At the top of an air-cooled propeller motor, this part centres the upper bearing, an angular contact one 80 mm outside and 13 mm wide. Heights are from the top face of the motor housing, which has a 240 mm H7 bore and six M5 tie screws on a 256 mm circle. The bearing's underside rests at 14 mm; the winding's end lies 5 mm below the face, and the propeller shaft's flange, 124 mm across, begins 39 mm above it. Cooling air rises both through the winding and between fins outside the housing, from 123 to 143 mm radius. In cruise the propeller rocks the shaft and loads this bearing sideways with an estimated 2.6 kN, pulsing twice a turn; lift is taken elsewhere. The need is 300 a year.

The bearing seat must run true to the housing's bore, so seat and register are turned, and milling only removes metal afterwards. 6061-T6 machines well and expands with an aluminium housing.

A 3 mm deep register enters the 240 mm bore and stops 2 mm above the winding. It is turned to 240 mm h6, which leaves at most 0.075 mm of play and keeps the seat within 0.04 mm of centre; at 239.9 mm, 0.1 mm more play would let it stand up to 0.09 mm off. The bearing is pressed into a boss of 47 mm radius, 0.04 mm tight, onto a shoulder 14 mm up. The boss ends at 32 mm, 7 mm below the shaft's flange.

The load is sideways, so the plate can be open, but it acts where the bearing's contact lines meet on the axis, above the plate, and also tilts the boss. At a contact angle of 25° they meet 22 mm above the bearing's underside. Seven 62 mm holes let the winding's air through and leave spokes 10 mm wide at the narrowest. They keep the plate's full 13 mm: 2.6 kN acts 32.5 mm above their middle, and its 85 N m tilts the boss by under 1 arc minute, where an angular contact bearing bears about 2. A ring pocket 8 mm deep would save 0.28 kg but thin them to 5 mm; the load would then act 37 mm above their middle, and its 96 N m would tilt the boss by about 14 arc minutes.

The rim stays 10 mm thick for the tie screws. Between their six lugs it is cut back from 135 to 123 mm radius, because a full disc would cover most of the fins' height and choke the outer air.

The part in build123d (millimetres):

```python
"""Upper end shield. The top face of the motor housing, from which the brief gives heights, lies at z = 90."""

from collections import namedtuple
from math import cos, hypot, radians, sin
from build123d import *

HOUSING_Z = (-10, 90)
HOUSING_WALL = 3
TIE_R = 128
SHIELD_R, SHIELD_TOP, SHIELD_LUG = 135, 100, 14
STATOR_R = 120
UPPER_BEARING = (55, 80, 13)
UPPER_BEARING_Z = 104
PITCH = {3: 0.5, 4: 0.7, 5: 0.8, 6: 1, 8: 1.25, 10: 1.5, 12: 1.75, 16: 2}
Z = Vector(0, 0, 1)
CUT, COMMON, FAR = Mode.SUBTRACT, Mode.INTERSECT, 3000
Bore = namedtuple("Bore", "at along d depth tapped sunk", defaults=[False, 0])


def polar(r, angle, z=0):
    return Vector(r * cos(radians(angle)), r * sin(radians(angle)), z)


def circle_of(r, count, z=0, start=0):
    return [polar(r, start + k * 360 / count, z) for k in range(count)]


def drill(bores):
    """Plain, countersunk and tapped holes; the tap drill runs three pitches past the thread."""
    cutters = []
    for b in bores:
        cutter = Solid.make_cylinder(b.d / 2, b.depth, Plane(b.at, z_dir=b.along))
        if b.tapped:
            cutter += Solid.make_cylinder((b.d - PITCH[b.d]) / 2, b.depth + 3 * PITCH[b.d], Plane(b.at, z_dir=b.along))
        if b.sunk:
            cutter += Solid.make_cone(b.sunk / 2, 0, b.sunk / 2, Plane(b.at, z_dir=b.along))
        cutters.append(cutter)
    add(cutters, mode=CUT)


def outline(points, mode=Mode.ADD):
    """A polygon, whichever way round its corners are listed."""
    points = [tuple(p)[:2] for p in points]
    turn = sum(a[0] * b[1] - a[1] * b[0] for a, b in zip(points, points[1:] + points[:1]))
    Polygon(*(points if turn > 0 else points[::-1]), align=None, mode=mode)


def chamfered(profile):
    """Corners (r, z) of a turned section; a third number breaks that corner."""
    corners = []
    for k, p in enumerate(profile):
        here = Vector(p[:2])
        beside = [Vector(profile[i % len(profile)][:2]) for i in (k - 1, k + 1)]
        corners += [here + (q - here).normalized() * p[2] for q in beside] if len(p) > 2 else [here]
    return [(c.X, c.Y) for c in corners]


def turned(profile, bores=()):
    with BuildPart() as part:
        with BuildSketch(Plane.XZ):
            outline(chamfered(profile))
        revolve(axis=Axis.Z)
        if bores:
            drill(bores)
    return part.part


TIE_SCREWS = circle_of(TIE_R, 6)
PRESS = 0.02
UPPER_SEAT = UPPER_BEARING[1] / 2 - PRESS
UPPER_SHIELD = [
    (UPPER_SEAT, 122, 0.5), (47, 122, 1), (47, SHIELD_TOP), (SHIELD_R, SHIELD_TOP, 0.5), (SHIELD_R, HOUSING_Z[1]),
    (STATOR_R, HOUSING_Z[1]), (STATOR_R, 87, 0.5),  # the register, turned to h6
    (36, 87, 0.5), (36, UPPER_BEARING_Z), (UPPER_SEAT, UPPER_BEARING_Z),
]
UPPER_VENT_D = 62
UPPER_VENTS = circle_of(83, 7)


def shield_outline():
    """Between the lugs for the tie screws the rim is cut back, so that the air passes into the fins."""
    with BuildSketch() as plan:
        Circle(STATOR_R + HOUSING_WALL)
        with PolarLocations(TIE_R, len(TIE_SCREWS)):
            Rectangle(2 * (SHIELD_R + 1 - TIE_R), SHIELD_LUG)
        fillet(plan.vertices().filter_by(lambda v: hypot(v.X, v.Y) < TIE_R), 8.5)
    return plan.sketch


UPPER_SHIELD_HOLES = [Bore(p + Z * SHIELD_TOP, -Z, 5.5, 14) for p in TIE_SCREWS]
section = UPPER_SHIELD
bores = UPPER_SHIELD_HOLES + [Bore(p + Z * SHIELD_TOP, -Z, UPPER_VENT_D, 20) for p in UPPER_VENTS]
with BuildPart() as shield:
    add(turned(section, bores))
    extrude(shield_outline(), FAR, both=True, mode=COMMON)

result = shield.part
```
